A scissor lift for 2 t stands on two floor rails, mirrored about the line. Each ties the lift's fixed pivot to the track of its moving foot, and to the floor. X runs along the line, Y across from its centre.

| Welded to it | X, mm | Y, mm |
|---|---|---|
| Pivot lugs | 148 to 252 | 668 to 745 |
| Stiffening rib | 252 to 1,728 | 650 to 690 |
| Roller pad | 1,548 to 1,708 | 690 to 725 |
| Keeper, held by the rib above the pad | 1,538 to 1,718 | 650 to 720 |
| Cross tie of the lift cylinders, ending at the rail | 1,170 to 1,330 | up to 650 |
| Deck rest | 2,086 to 2,126 | 685 to 735 |
| Rear cross tie, butting on its end | 130 | – |
| Front cross tie, lying on it 20 mm above the floor | 2,174 to 2,274 | – |

- Uplift is 13 kN at X = 200 and 7.3 kN near X = 1,630.
- With the deck down and 160 bar in the lift cylinders, their thrust pushes the pivot and the cylinders' cross tie apart with 57 kN on each rail, 71 mm above the floor.
- M16 floor anchors hold it down.
- 60 are needed a year.

Uplift decides where the anchors go: as near to each load as the welded parts allow. Two stand at X = 290 and 440, the first only 38 mm beyond the pivot lugs. Two more, at 1,480 and 1,800, stand on either side of the keeper.

The rail is a 120 x 20 mm flat, 2,140 mm long. Its top then meets the front tie, and its width, from Y = 650 to 770, carries lugs and rib and still leaves a strip outside the rib and the pad for the 17.5 mm anchor holes, at Y = 745.

At the first anchor the pivot's pull bends the rail with 13 kN x 0.09 m = 1.17 kN m. From this pull alone, even without the rib, the section beside the hole sees 171 MPa, below the 225 MPa of S235 at this thickness.

The cylinders' thrust is what needs the rib. It pulls 61 mm above the middle of the flat, which bare, and with no help from the anchors, would see 57 kN x 0.061 m = 3.5 kN m and over 500 MPa. With the rib, 50 mm high, the thrust lies only 44 mm above the centre of the section, and the stress is about 110 MPa, counting that the rib stands to one side.

It is sawn from flat bar, drilled, welded and painted. The same rail turned over serves the other side.

The part in CadQuery (millimetres):

```python
"""Base rail, drawn about its own middle, which lies at X = 1,200 and Y = 710, 10 mm above the floor."""

import cadquery as cq

BAY_L = 2280
BAY_WALL = 140
FLAT_W = 120
FLAT_T = 20
FLOOR_ANCHOR_X = (290, 440, 1480, 1800)
CLEARANCE = {4: 4.5, 5: 5.5, 6: 6.6, 8: 9, 10: 11, 12: 13.5, 14: 15.5, 16: 17.5, 20: 22}


def mid(span):
    return (span[0] + span[-1]) / 2


def size(span):
    return span[-1] - span[0]


BASE_RAIL_X = (BAY_WALL / 2 + FLAT_W / 2, BAY_L - 10)

result = (
    cq.Workplane("XY")
    .box(size(BASE_RAIL_X), FLAT_W, FLAT_T)
    .faces(">Z")
    .workplane(origin=(0, 0, 0))
    .pushPoints([(x - mid(BASE_RAIL_X), 35) for x in FLOOR_ANCHOR_X])
    .hole(CLEARANCE[16])  # M16 floor anchors take the uplift: 13 kN at the pivot, 7.3 kN at the keeper
)
```
